A dock sucks dust from a robot vacuum into a bag, which sits in a drawer inside a fixed box. The joint between drawer and box has to be airtight. All positions are from the centre of the box's mouth.

- The mouth measures 191.6 × 124.6 mm, with corners of 1.3 mm.
- The shut drawer's front face lies 5 mm inside the mouth at the top and 6 mm at the foot. It is 122 mm high, 189 mm wide at the top and 187 at the foot, with upright edges rounded to 5 mm.
- Two ribs, 1.8 mm thick here, run forward from that face to the front panel, 56 mm to one side and 64 mm to the other. They reach from 45.8 mm below centre to 41.8 mm above.
- The box is under suction while emptying, and fine dust is about.
- The owner pulls the drawer by hand every few weeks. No latch is planned, so the seal must also keep it shut.
- 200,000 are needed a year.

With only 1.2 to 2.5 mm between drawer and box, a soft frame on the drawer's face can seal by wiping the mouth's walls. Closed-cell foam is airtight and gives way easily. Die cut from self-adhesive sheet, it needs no mould and sticks straight onto the face.

The frame is 192.8 × 125.8 mm, 0.6 mm larger than the mouth on every side. That squeeze closes the gap, and its friction holds the drawer shut. At 5 mm thick it ends flush with the mouth at the top, and about 1 mm inside it at the foot.

The band is 14 mm wide. About 12 mm of it is stuck down at top and bottom, and 6 to 7 mm at the rounded sides; the rest overhangs to do the sealing. A wider band would soon meet the ribs: the opening, 97.8 mm high, passes their lower ends by 3.1 mm.

CAD program (CadQuery, mm):

```python
"""Drawer seal. Its rim wipes into the box's mouth: it seals the bag's room, and keeps the drawer shut.

Drawn about its own centre, with y up: z = 0 is the side stuck to the drawer's face, 5 to 6 mm inside the mouth, and z points out of the box.
"""

import cadquery as cq

BOX_Y = (-143, 55)
BOX_Z = (167, 298)
BOX_WALL = 3.2
DRAWER_SEAL = (5, 14, 0.6)


def frame_gasket(wide, high, band, corner, thick):
    gasket = cq.Workplane("XY").rect(wide, high).extrude(thick).edges("|Z").fillet(corner)
    opening = (
        cq.Workplane("XY")
        .rect(wide - 2 * band, high - 2 * band)
        .extrude(thick)
        .edges("|Z")
        .fillet(max(1, corner - band))
    )
    return gasket.cut(opening)


DRAWER_GASKET = (*(b - a + 2 * (DRAWER_SEAL[2] - BOX_WALL) for a, b in (BOX_Y, BOX_Z)), DRAWER_SEAL[1], 2, DRAWER_SEAL[0])

result = frame_gasket(*DRAWER_GASKET)
```
